We need a plain bearing for each end of an oil-filled track roller, 40,000 a year. The steel shell turns at up to 204 rpm about a standing, hardened 44.65 mm shaft.

Take x from the mouth of the shell's seat, positive outward. The seat is a 52 mm bore running from x = 0 to x = -30 mm, where an oil chamber begins. At x = 4.15 mm stands the end of a fixed iron hub, 42 to 55 mm across, which must stop the shell's end float. A seal ring with a 59 mm bore surrounds this space.

The bearing carries 15 kN in the straight case. With side thrust it carries up to 27 kN, plus 10 kN endways against the hub. Oil comes from the chamber along a shallow flat on the shaft's top, and has to get past the hub's end to the seal. Temperatures reach 100 °C.

Slow sliding (0.48 m/s) under heavy load in oil suits solid phosphor bronze. The bush is turned from cast tube, with seat and bore cut in one chucking so that they run true.

It fills the 30 mm seat and adds a 4 mm flange, so the bore bears over about 33 mm: 27,000 / (45 × 33) = 18 MPa at worst. The outside is 52.08 mm, a 0.08 mm press fit, with a tapered lead-in. Pressing closes the 45 mm bore by about as much, leaving 0.27 mm of play on the shaft.

The flange is 57 mm across, 1 mm clear of the seal ring all round, and stands 0.15 mm from the hub. The two overlap on about 680 mm², so 10 kN gives 15 MPa. Two grooves 0.7 mm deep cross the thrust face and let oil through to the seal. The bore has no groove, since one turning with the shell would cross the loaded side every turn.

CAD program (CadQuery, mm):

```python
"""Bush. Flanged bush, from the back of its flange. The bore is plain; two shallow oil grooves cross the thrust face.

The back of the flange lies at the mouth of the seat, x = 0. Sizes named _X are measured from the roller's middle instead;
there the mouth of the seat is FLOOR_X = 42, and MOUTH_X is that of the seal's housing."""

import cadquery as cq

CHAMBER_X = 12
SEAT_D = 52  # for the bush
SEAL_X, SEAL_GAP = 53.5, 3  # plane of the sealing faces, gap between the housings
HOUSING_DEPTH = 10
MOUTH_X = SEAL_X - SEAL_GAP / 2
FLOOR_X = MOUTH_X - HOUSING_DEPTH
BUSH_BORE, BUSH_FLANGE_D, BUSH_FLANGE_T, BUSH_TIGHT = 45, 57, 4, 0.08
BUSH_L = FLOOR_X - CHAMBER_X
OIL_GROOVE_R, OIL_GROOVE_DEPTH = 3, 0.7  # across the thrust face

BUSH_OD = SEAT_D + BUSH_TIGHT
BUSH_OUTSIDE = [(-BUSH_L, BUSH_OD / 2 - 0.6), (2 - BUSH_L, BUSH_OD / 2), (0, BUSH_OD / 2),
                (0, BUSH_FLANGE_D / 2), (BUSH_FLANGE_T, BUSH_FLANGE_D / 2)]
BUSH_INSIDE = [(BUSH_FLANGE_T, BUSH_BORE / 2), (-BUSH_L, BUSH_BORE / 2)]

bush = (
    cq.Workplane("XY")
    .polyline(BUSH_OUTSIDE + BUSH_INSIDE)
    .close()
    .revolve(360, (0, 0, 0), (1, 0, 0))
)

# ends of the bore and rim of the flange, then the corner under the flange
bush = bush.edges(cq.selectors.RadiusNthSelector(0)).fillet(0.5)
bush = bush.edges(cq.selectors.RadiusNthSelector(-1)).fillet(0.5)
bush = (
    bush.edges("%CIRCLE")
    .filter(lambda e: abs(e.Center().x) < 1e-4 and abs(e.radius() - BUSH_OD / 2) < 1e-4)
    .fillet(0.6)
)

oil_grooves = (
    cq.Workplane("XZ", origin=(BUSH_FLANGE_T + OIL_GROOVE_R - OIL_GROOVE_DEPTH, 0, 0))
    .circle(OIL_GROOVE_R)
    .extrude(BUSH_FLANGE_D, both=True)
)

result = bush.cut(oil_grooves)
```
